This cover closes the battery opening in the side of a cleaning robot, comes off by hand without tools, and must continue the painted body around it; 1,000 are needed a year. Measured from the opening's middle and the body's lower edge, the opening is 186 mm wide at its top, 2 mm wider at its foot, open below and 169.5 mm high with 7.5 mm top corners, while the body leans in by 5° above a widest line at 7 mm and turns in by 3.4 mm below it. Behind it, a steel rim with two 5.4 mm holes, 19.5 mm ahead of the middle and 18.5 mm behind it at 157 mm, stands 30 mm inside that widest line and is free for 60 mm each side, and the battery's steel case stands 35 mm inside the line, from 3 to 142 mm high, with a grip on it from 79 to 93 mm. A steel tray's edge runs behind the opening's foot, 10 mm inside the line and from 0 to 3 mm high; below the body a space 29 mm high is free, to 31 mm inside the line.

The door has to look like part of the body and come off with one pull. It is moulded in PC-ABS, which takes paint well, as a 3 mm piece of the body's own surface, with a 0.5 mm gap to the opening. Its foot alone would give fingers no hold, for the tray's edge leaves only 3.6 mm behind it. So a lip 60 mm wide hangs 10 mm below the lower edge, into the free space there, and leaves 19 mm under it for the fingers. It follows the foot's inward turn, 0.3 mm behind the painted face, which keeps the edge's line whole. A pull on the lip frees the lower magnets and swings the foot out by about 5 mm, but then the door's top binds in its 0.5 mm gap. The sides stand out by then, so a second, straight pull on them takes the door off; levering on would strain the pegs. That is one pull more than the door should need.

Two pegs reach 6 mm through the holes in the steel rim and carry the weight. They taper from 5.3 to 4.7 mm, which gives draft and lets them find the 5.4 mm holes.

Steel lies behind the door at two heights, so magnets can hold it without a latch. Four cups take magnets of 10 x 3 mm: two on the rim, 42.5 mm from the middle, and two on the battery case, 62 mm out and 24 mm up, below the grip. The cups are as long as the gap, so each magnet's face meets the steel. Thick roots would leave sink marks on the painted face, where a 3 mm skin bears about 1.8 mm. Cups of 15 mm with a narrow 8 mm bore behind the magnet would have walls of 3.5 mm there. So the cups measure 12.6 mm outside at the mouth and 13.2 mm at the root, and their bore narrows only from 10.2 to 9.6 mm, which leaves 1.8 mm at the root. Three ribs about 1 mm thick in the bore stop the magnet. The pegs would be 5.3 mm thick if they were solid, so they are crosses of ribs 1.3 mm thick at the root, which makes 1.8 mm from corner to corner where the ribs cross. The cups' roots have radii of only 0.5 mm, for larger ones would thicken them again.

The part in FreeCAD (millimetres):

```python
"""Battery door.

x runs rearward, y outward through the door and z up from the floor. The opening's middle lies at x = 287.5, the body's lower edge at z = 221 and its widest line at y = 250.
"""

import math
import FreeCAD as App
import Part
from FreeCAD import Vector

X, Y, Z = Vector(1, 0, 0), Vector(0, 1, 0), Vector(0, 0, 1)


def tan(degrees):
    return math.tan(math.radians(degrees))


WALL = 3  # of the large mouldings
ROOT_R = 0.5  # of the magnet cups' roots, small against sink marks
BODY_HEM, BODY_Z, BODY_CHAMFER = 221, 228, 4
BODY_HALF = 250
SIDE_LEAN = 5
TOP_Z = 670
BATTERY_DOOR_X, BATTERY_DOOR_TOP = (195, 380), 390
SHELF = (67, 498, 220)
DOOR_MAGNETS, DOOR_PEGS, HEM_MAGNETS = [(245, 377), (330, 377)], [(268, 378), (306, 378)], [(225, 245), (349, 245)]  # the hem's ones hold on the battery's steel case
DOOR_PEG_HOLE = 5.4
BATTERY = (172, (-130, 215), 139)  # width, ends, height
LIP, LIP_SUNK = (60, 10, 2.4), 0.3  # for the fingers: width, height under the hem, thickness; how far behind the painted face


def rod(d, start, way, length, end_d):
    """A cone that ends at end_d."""
    return Part.makeCone(d / 2, end_d / 2, length, start, way)


def prism(points, way):
    """A closed outline drawn out along way."""
    return Part.Face(Part.makePolygon(points + points[:1])).extrude(way)


def rib(start, side, way, length, size, end_size):
    """A drafted rib that runs along way; each end has its own width, toward side, and thickness."""
    across = way.cross(side)
    ends = []
    for far, (width, thick) in ((0, size), (length, end_size)):
        middle = start + way * far
        u, v = side * (width / 2), across * (thick / 2)
        corners = [middle - u - v, middle + u - v, middle + u + v, middle - u + v]
        ends.append(Part.makePolygon(corners + corners[:1]))
    return Part.makeLoft(ends, True, True)


def body_half(z):
    return BODY_HALF - (z - BODY_Z) * tan(SIDE_LEAN)


def body_skin(inset=0):
    """The body's flat side around the door, filled inward to y = 190."""
    chamfer_run = BODY_CHAMFER * (1 + inset / (BODY_Z - BODY_HEM))
    x0, x1 = BATTERY_DOOR_X[0] - 15, BATTERY_DOOR_X[1] + 15
    hem, top = BODY_HEM - inset, TOP_Z + 10
    return prism([
        Vector(x0, 190, hem),
        Vector(x0, body_half(hem) - inset - chamfer_run, hem),
        Vector(x0, BODY_HALF - inset, BODY_Z),
        Vector(x0, body_half(top) - inset, top),
        Vector(x0, 190, top),
    ], X * (x1 - x0))


def door_opening(x, top, hem, y0, y1):
    """A door's outline drawn out along y: round at its top corners, open below, each side spreading by 1 mm toward the foot."""
    block = prism([
        Vector(x[0] - 1, y0, hem - 10),
        Vector(x[1] + 1, y0, hem - 10),
        Vector(x[1], y0, top),
        Vector(x[0], y0, top),
    ], Y * (y1 - y0))
    corners = [e for e in block.Edges if e.CenterOfMass.z > top - 0.01 and e.BoundBox.YLength > 1]
    return block.makeFillet(7, corners)


def seats_at(points, y):
    return [Vector(x, y, z) for x, z in points]


def reach(seat):
    return body_half(seat.z) - seat.y - WALL


magnets = seats_at(DOOR_MAGNETS, SHELF[2]) + seats_at(HEM_MAGNETS, BATTERY[1][1])
pins = seats_at(DOOR_PEGS, SHELF[2])
opening = door_opening(BATTERY_DOOR_X, BATTERY_DOOR_TOP, BODY_HEM, 200, 260)

room = body_skin(WALL)
for seat in magnets:
    room = room.cut(rod(12.6, seat, Y, reach(seat) + 1.5, 13.2))
# the cups' roots: the rings where they meet the skin
roots = [e for e in room.Edges if e.BoundBox.XLength > 5 and e.BoundBox.ZLength > 5 and e.BoundBox.YMin > SHELF[2] + 5]
room = room.makeFillet(ROOT_R, roots)
for seat in pins:  # pegs, as crosses
    for side in (X, Z):
        room = room.cut(rib(seat - Y * 6, side, Y, reach(seat) + 7, (DOOR_PEG_HOLE - 0.7, 0.9), (DOOR_PEG_HOLE - 0.1, 1.3)))

# the lip carries on the foot's inward turn, and is rooted in the skin
width, high, thick = LIP
slope = (BODY_HALF - body_half(BODY_HEM) + BODY_CHAMFER) / (BODY_Z - BODY_HEM)
corners = [(LIP_SUNK, BODY_HEM - high), (LIP_SUNK, BODY_HEM + 2), (LIP_SUNK + thick, BODY_HEM + 2), (LIP_SUNK + thick, BODY_HEM - high)]
lip_x = (sum(BATTERY_DOOR_X) - width) / 2
lip = prism([Vector(lip_x, BODY_HALF - (BODY_Z - z) * slope - deep, z) for deep, z in corners], X * width)
lip = lip.makeFillet(4, [e for e in lip.Edges if e.CenterOfMass.z < BODY_HEM - high + 0.01 and e.BoundBox.YLength > 1])

spokes = [App.Rotation(Y, angle).multVec(Z) for angle in (45, 165, 285)]  # clear of the bores' seams
bores = []  # they end along the skin, and leave three ribs each, which stop the magnet
for seat in magnets:
    bore = rod(10.2, seat, Y, reach(seat) + 1, 9.6).common(body_skin(WALL + 0.1))
    for spoke in spokes:
        bore = bore.cut(rib(seat + Y * 3 + spoke * 4.9, spoke, Y, reach(seat) - 2, (1.6, 0.8), (1.6, 1.2)))
    bores.append(bore)

panel = body_skin().common(opening)
panel = panel.fuse(lip).removeSplitter()  # joined while the door is still a solid block
panel = panel.cut(room)
for bore in bores:
    panel = panel.cut(bore)

result = panel.removeSplitter()
Part.show(result)
```
